This part closes the rear of a hand-held surgical tool that is steam sterilised at 134 °C. Positions are from the body's long axis and plane S, the rear face of the squeezed shell gasket.

- Shell: 27 mm wide, round top of 13.5 mm radius about the axis, flat bottom 30 mm below it, lower corners of 10 mm radius. It ends 1.2 mm ahead of S. Its inner seat lies 1.75 mm in from the outside and is 5.2 mm deep.
- An inner bracket gives a solid stop 5.7 mm ahead of S.
- Two M2.5 screws, 8.3 mm to each side and 11 mm below the axis, pull 600 N each, and 330 N more in steam. Their self-sealing heads, 4.5 mm across and 2.5 mm high, must not stand proud.
- Leads loop within 5.8 mm of the centre, from 24.5 mm below the axis to 6 mm above, and reach 1.25 mm behind S.
- Steam must stay out.
- 600 a year.

The cap must seal on the shell but pull up solid on the bracket, so the two jobs are kept apart. A spigot 5.7 mm long reaches the bracket. It is 0.05 mm clear of the shell's seat all round, and a groove 1.5 mm wide and 0.75 mm deep takes a 1 mm O-ring. The gasket sees only the shoulder.

It is milled from aluminium 6061-T6 and black anodised. At this volume a die would not pay.

A pocket 12 mm wide runs 1.4 mm past S for the leads and leaves at least 2.3 mm of back wall. The screw heads sit in notches open to the flanks, with floors 2.2 mm behind S. That puts them at least 0.1 mm below the slanted back. Each head bears on solid metal beside the pocket: 930 N over 10.2 mm² is 91 MPa, somewhat more with the groove for the head's O-ring, against a yield of about 276. The thinnest spot, 0.8 mm, lies between notch and pocket, just inside the head's edge.

The part in build123d (millimetres):

```python
"""Housing cap."""

import functools
import math
from build123d import *

SHELL_END = 144
REAR = 150
ROD_Y, ROD_Z = 8.3, -11
EDGE = 0.3  # lead-in chamfer
DRILL_POINT = 140
FLAT = 180
BODY_WIDTH = 27
BODY_BOTTOM = -30
BODY_CORNER = 10
REAR_SLANT, REAR_EDGE = 5, 3
SPIGOT_INSET = 1.8
GROOVE_WIDTH = 1.5
GROOVE_DEPTH = 0.75
NOTCH_WIDTH, NOTCH_FLOOR, CAP_HOLE = 6.4, 2.2, 2.7
CAP_SPIGOT, CAP_ROOM = 5.7, dict(width=12, top=8, bottom=-25.6, floor=1.4, corner=3.2)
GASKET_GAP = 1.2
CAP_GROOVE = (CAP_SPIGOT + GASKET_GAP) / 2


def length_of(steps):
    return sum(step[0] for step in steps.values())


def span(steps, name):
    """Where the named step begins and ends."""
    start = length_of(dict(list(steps.items())[:list(steps).index(name)]))
    return start, start + steps[name][0]


def corners(steps):
    """The (station, radius) corners of a row of steps."""
    points = [p for name, step in steps.items() for p in zip(span(steps, name), (step[1] / 2, step[-1] / 2))]
    return [p for p, before in zip(points, [None, *points]) if before is None or math.dist(p, before) > 1e-6]


def lead_in(points, side, near, far):
    """The corners with a chamfer at each end; side is 1 on a shaft and -1 in a bore."""
    (x0, r0), (x1, r1) = points[0], points[-1]
    front = [(x0, r0 - side * near), (x0 + near, r0)] if near and points[1][1] == r0 and points[1][0] - x0 > 1.5 * near else [points[0]]
    rear = [(x1 - far, r1), (x1, r1 - side * far)] if far and points[-2][1] == r1 and x1 - points[-2][0] > 1.5 * far else [points[-1]]
    return front + points[1:-1] + rear


def hole(at, along, steps, point=DRILL_POINT, mouth=0.0, far=0.0):
    """A stepped hole from its mouth inward, to the drill's point or a flat floor; mouth and far are the chamfers at its ends."""
    wall = lead_in(corners(steps), -1, mouth, far)
    tip = wall[-1][0] + wall[-1][1] / math.tan(math.radians(point / 2))
    solid = Solid.revolve(Face(Wire.make_polygon([(0, 0, 0), *((r, 0, z) for z, r in wall), (0, 0, tip)])), 360, Axis.Z)
    return solid.moved(Plane(at, z_dir=along).location)


def plain(at, along, d, depth):
    return hole(at, along, dict(bore=(depth, d)), point=FLAT)


def body_section(x, inset=0.0):
    """The body's outline at station x: round about the long axis above, two corners below."""
    half, corner, bottom = BODY_WIDTH / 2 - inset, BODY_CORNER - inset, BODY_BOTTOM + inset
    with BuildSketch(Plane.YZ.offset(x)) as outline:
        with BuildLine():
            FilletPolyline((half, 0), (half, bottom), (-half, bottom), (-half, 0), radius=corner)
            ThreePointArc((-half, 0), (0, half), (half, 0))
        make_face()
    return outline.sketch


def seal_groove(x):
    """The O-ring groove round a spigot, centred on station x."""
    start = x - GROOVE_WIDTH / 2
    ring = body_section(start, SPIGOT_INSET - 0.5) - body_section(start, SPIGOT_INSET + GROOVE_DEPTH)
    return Solid.extrude(ring.face(), (GROOVE_WIDTH, 0, 0))


@functools.cache
def cap_skin():
    with BuildPart() as skin:
        extrude(body_section(0), 2 * (REAR - SHELL_END), dir=(1, 0, 0))
        split(bisect_by=Plane((REAR - SHELL_END, 0, 0), z_dir=Vector(1, 0, 0).rotate(Axis.Y, REAR_SLANT)), keep=Keep.BOTTOM)
        fillet(skin.faces().sort_by(Axis.X)[-1].edges(), REAR_EDGE)
    return skin.part


def cap_room_outline():
    """The leads turn here."""
    with BuildSketch(Plane.YZ.offset(-CAP_SPIGOT)) as outline:
        with Locations((0, CAP_ROOM["top"])):
            RectangleRounded(CAP_ROOM["width"], CAP_ROOM["top"] - CAP_ROOM["bottom"], CAP_ROOM["corner"], align=(Align.CENTER, Align.MAX))
    return outline.sketch


with BuildPart() as cap:
    add(cap_skin())
    extrude(body_section(0, SPIGOT_INSET), CAP_SPIGOT, dir=(-1, 0, 0))
    add(seal_groove(-CAP_GROOVE), mode=Mode.SUBTRACT)
    chamfer(cap.faces().sort_by(Axis.X)[0].edges(), EDGE)
    extrude(cap_room_outline(), CAP_SPIGOT + CAP_ROOM["floor"], dir=(1, 0, 0), mode=Mode.SUBTRACT)
    with BuildSketch(Plane.YZ.offset(NOTCH_FLOOR)):
        with Locations((2 * ROD_Y, ROD_Z), (-2 * ROD_Y, ROD_Z)):
            SlotCenterToCenter(2 * ROD_Y, NOTCH_WIDTH)
    extrude(amount=REAR - SHELL_END, mode=Mode.SUBTRACT)
    add([plain((NOTCH_FLOOR, y, ROD_Z), (-1, 0, 0), CAP_HOLE, NOTCH_FLOOR + CAP_SPIGOT) for y in (ROD_Y, -ROD_Y)], mode=Mode.SUBTRACT)

result = cap.part
```
